- Closes the open end of a clock-spring drum and carries that end on the arbor.
- Drum: brass, with a recess 63.5 mm in diameter and 2 mm deep. The wall round the recess is 1.25 mm thick, and the bore behind it is 62 mm.
- Arbor: steel journal of 8.96 mm, concentric with the recess; the drum turns slowly on it.
- Inside is a 25 mm wide mainspring with 0.4 mm of side play. The lid must not take that up.
- The drum's teeth push sideways with 41 N at full wind, shared between the two ends.
- It must stay in without screws, yet come off for a new spring. The spring must also be oiled without opening the drum.
- 100 a year.

A plain disc does the job, turned from free-cutting brass with its 9 mm bore in the same chucking. Rim and bore are then concentric, and the drum runs true on its arbor.

It is 2 mm thick, flush with the recess, so the spring keeps its side play. The diameter is 63.59 mm, a press of 0.09 mm. If the thin wall took all of that, its stress would be 0.09/63.5 × 100,000 = 142 MPa, which the brass bears without stretching for good. Small chamfers on both edges start the lid squarely.

One 4 mm hole, 27 mm from the centre, serves twice: oil goes in through it, and a lever under its edge lifts the lid off. It opens wholly inside the 62 mm bore, with 2 mm to spare, so it does not cut into the press fit.

The part in build123d (millimetres):

```python
"""Barrel lid."""

import math
from build123d import *

BARREL_WALL = 2
LID_D = 63.5
LID_PRESS = 0.09
JOURNAL_D = 9
PRY_D = 4
PRY_AT = 27
CUT = Mode.SUBTRACT


def section(outline, bore=()):
    """Half the section of a turned piece, from points (diameter, z) or (diameter, z, radius of the arc to it)."""
    inside = [(d, z) for d, z in reversed(bore)] or [(0, outline[-1][1]), (0, outline[0][1])]
    points = [*outline, *inside]
    with BuildSketch(Plane.XZ) as half:
        with BuildLine():
            for a, b in zip(points, points[1:] + points[:1]):
                start, end = (a[0] / 2, a[1]), (b[0] / 2, b[1])
                if math.dist(start, end) > 1e-6:
                    RadiusArc(start, end, b[2]) if len(b) > 2 else Line(start, end)
        make_face()
    return half.sketch


def stepped(*steps, start=0, lead=0.2):
    """The outline of a shaft of steps (diameter, length), with a lead-in at both ends."""
    points, z = [], start
    for d, length in steps:
        points += [(d, z), (d, z + length)]
        z += length
    first, last = steps[0][0], steps[-1][0]
    return [(first - 2 * lead, start), (first, start + lead), *points[1:-1], (last, z - lead), (last - 2 * lead, z)]


def turned(outline, bore=0):
    with BuildPart() as part:
        revolve(section(outline, [(bore, outline[0][1]), (bore, outline[-1][1])] if bore else ()), Axis.Z)
    return part.part


def hole(at, along, d, depth, point=False):
    """The room that a drill leaves, from its mouth inward; point: with the cone of a twist drill."""
    return Plane(at, z_dir=along) * turned([(d, 0), (d, depth), *([(0, depth + 0.3 * d)] if point else [])])


UP = (0, 0, 1)
BARREL_LID = stepped((LID_D + LID_PRESS, BARREL_WALL))

with BuildPart() as lid:
    add(turned(BARREL_LID, JOURNAL_D))
    add(hole((PRY_AT, 0, 0), UP, PRY_D, BARREL_WALL), mode=CUT)  # to oil the spring, and to lever the lid off

result = lid.part
```
